This part cools a solid state relay on an upright, earthed cabinet panel. Datum: centre of the panel face; X up, Y across, Z forward.

- Relay: baseplate 105 (X) x 74, sometimes longer, parallel to the panel; M4 screws at X ±48, Y ±24; seat flat within 0.1 mm.
- Alternative module, 93 x 20: M5 screws at X ±40, Y 0.
- Optional fan blowing along X: frame 80 x 80, centred on Y 0, between panel and relay; M4 screws on a 71.5 square, 8 mm deep.
- Panel: four M4 screws, 9 mm washers, positions free, holes 0.5 mm out; 6 mm driver from the front, relay fitted. They also earth the part.
- Heat: 45 W, baseplate at most 80 °C, air 40 °C at 3 m/s.
- Push on the relay: 100 N.
- Room: 120 x 110 x 90 mm; under 550 g.
- 20,000 a year, no assembly.

Heat must run from the seat to the air without a joint, and 20,000 a year pays for a die, so this is one extrusion in 6063-T6, sawn to 105 mm to seat the whole relay.

Two 4 mm walls join the top plate to the base. The passage between them saves about 425 g over a solid core and cools as a chimney. Five tapered fins a side bring the surface in air to about 0.091 m².

The fan sets the height: 80.5 mm leaves its frame 0.25 mm at the panel and at the relay. Its screws enter open channels 2.5 mm wide, drilled out to 3.3 mm and tapped, so the drill fixes their position. The 5.7 mm top plate wraps about 250° of the upper threads.

The base is 99 mm wide, which puts the panel screws 45 mm out, where the driver clears the 80 mm top plate by 2 mm. Open slots 5.5 mm wide absorb drilling errors. The metal stays bare for earthing, and the seat is milled, then sanded.

The part in CadQuery (millimetres):

```python
"""Heat sink."""

import cadquery as cq

LENGTH, TOP_W = 105, 80
HEIGHT, TOP_T = 80.5, 5.7
BASE_W, BASE_T = 99, 3.5  # flat underside
CORE_W, WALL_T, FLOOR_T = 29.5, 4, 5
CORNER_R = 0.4
FIN_COUNT, FIN_PITCH, FIRST_FIN_Z = 5, 11.3, 16.8
FIN_SPAN, FIN_ROOT_T, FIN_TIP_T = 68, 1.9, 1.5
PITCH = {4: 0.7, 5: 0.8}  # ISO metric coarse
HOLE_CHAMFER = 0.5
RELAY_M, RELAY_X, RELAY_Y = 4, 96, 48
MODULE_M, MODULE_X = 5, 80
FAN_M, FAN_SQUARE, FAN_Z = 4, 71.5, HEIGHT / 2
FAN_THREAD_DEPTH, FAN_DRILL_DEPTH = 10, 14  # full thread, and the core with room for the tap's lead
FAN_CHAMFER = 0.2
RIBS_W, RIBS_H = 8, 7
CHANNEL_W = 2.5  # 0.4 a side under the M4 core, for the scatter of the extrusion
SLOT_W, SLOT_L, SLOT_FROM_END = 5.5, 9, 8
SLOT_X = LENGTH / 2 - SLOT_FROM_END
TOP_HOLES = {
    RELAY_M: [(i * RELAY_X / 2, j * RELAY_Y / 2) for i, j in ((-1, -1), (-1, 1), (1, 1), (1, -1))],
    MODULE_M: [(i * MODULE_X / 2, 0) for i in (-1, 1)],
}


def core_diameter(thread):
    return thread - PITCH[thread]


def profile(seat_stock=0):
    """The extruded section, with any machining stock on the relay seat."""
    top_t = TOP_T + seat_stock
    passage_h = HEIGHT - TOP_T - FLOOR_T
    fin_tip = (FIN_SPAN - FIN_TIP_T) / 2
    fin = [(CORE_W / 2, -FIN_ROOT_T / 2), (fin_tip, -FIN_TIP_T / 2),
           (fin_tip, FIN_TIP_T / 2), (CORE_W / 2, FIN_ROOT_T / 2)]
    fin_heights = [FIRST_FIN_Z + i * FIN_PITCH for i in range(FIN_COUNT)]
    return (
        cq.Sketch()
        # Base, top plate and hollow core
        .push([(0, BASE_T / 2)]).rect(BASE_W, BASE_T)
        .push([(0, HEIGHT / 2)]).rect(CORE_W, HEIGHT)
        .push([(0, HEIGHT - TOP_T + top_t / 2)]).rect(TOP_W, top_t)
        # Pairs of tapered fins with round tips
        .push([(0, z) for z in fin_heights])
        .polygon([*fin, *[(-y, -z) for y, z in fin], fin[0]])
        .push([(y, z) for z in fin_heights for y in (-fin_tip, fin_tip)])
        .circle(FIN_TIP_T / 2)
        # Air passage
        .push([(0, FLOOR_T + passage_h / 2)])
        .rect(CORE_W - 2 * WALL_T, passage_h, mode="s")
        # Round-bottomed screw channels: between two ribs on the base, and under the edges of the top plate
        .push([(y, RIBS_H / 2) for y in (-FAN_SQUARE / 2, FAN_SQUARE / 2)])
        .rect(RIBS_W, RIBS_H)
        .push([(y, FAN_Z) for y in (-FAN_SQUARE / 2, FAN_SQUARE / 2)])
        .slot(FAN_SQUARE, CHANNEL_W, angle=90, mode="s")
        .reset()
        .clean()
    )


def is_corner(edge):
    """True unless the edge is where a fin tip or a channel bottom starts its round."""
    c = edge.Center()
    at_fin_tip = abs(2 * abs(c.y) - (FIN_SPAN - FIN_TIP_T)) < 0.01
    at_channel_end = abs(2 * abs(c.z - FAN_Z) - FAN_SQUARE) < 0.01
    return not (at_fin_tip or at_channel_end)


section = profile()
sink = (
    cq.Workplane("YZ", origin=(-LENGTH / 2, 0, 0))
    .placeSketch(section)
    .extrude(LENGTH)
    # The die rounds every corner
    .edges("|X")
    .filter(is_corner)
    .fillet(CORNER_R)
)

# Mounting slots
sink = sink.cut(
    cq.Workplane("XY")
    .rarray(2 * SLOT_X, BASE_W, 2, 2)
    .slot2D(2 * SLOT_L, SLOT_W, 90)
    .extrude(BASE_T)
)

# Relay and module threads, right through the top plate
top = cq.Workplane("XY", origin=(0, 0, HEIGHT))
for thread, places in TOP_HOLES.items():
    sink = (
        sink.copyWorkplane(top)
        .pushPoints(places)
        .cskHole(thread, thread + 2 * HOLE_CHAMFER, 90, depth=TOP_T)
    )

# Fan threads
fan_end = cq.Workplane(cq.Plane(origin=(-LENGTH / 2, 0, FAN_Z), xDir=(0, 1, 0), normal=(-1, 0, 0)))
sink = (
    sink.copyWorkplane(fan_end)
    .rarray(FAN_SQUARE, FAN_SQUARE, 2, 2)
    .hole(core_diameter(FAN_M), FAN_DRILL_DEPTH)
    .copyWorkplane(fan_end)
    .rarray(FAN_SQUARE, FAN_SQUARE, 2, 2)
    .cskHole(FAN_M, FAN_M + 2 * FAN_CHAMFER, 90, depth=FAN_THREAD_DEPTH)
)

result = sink
```
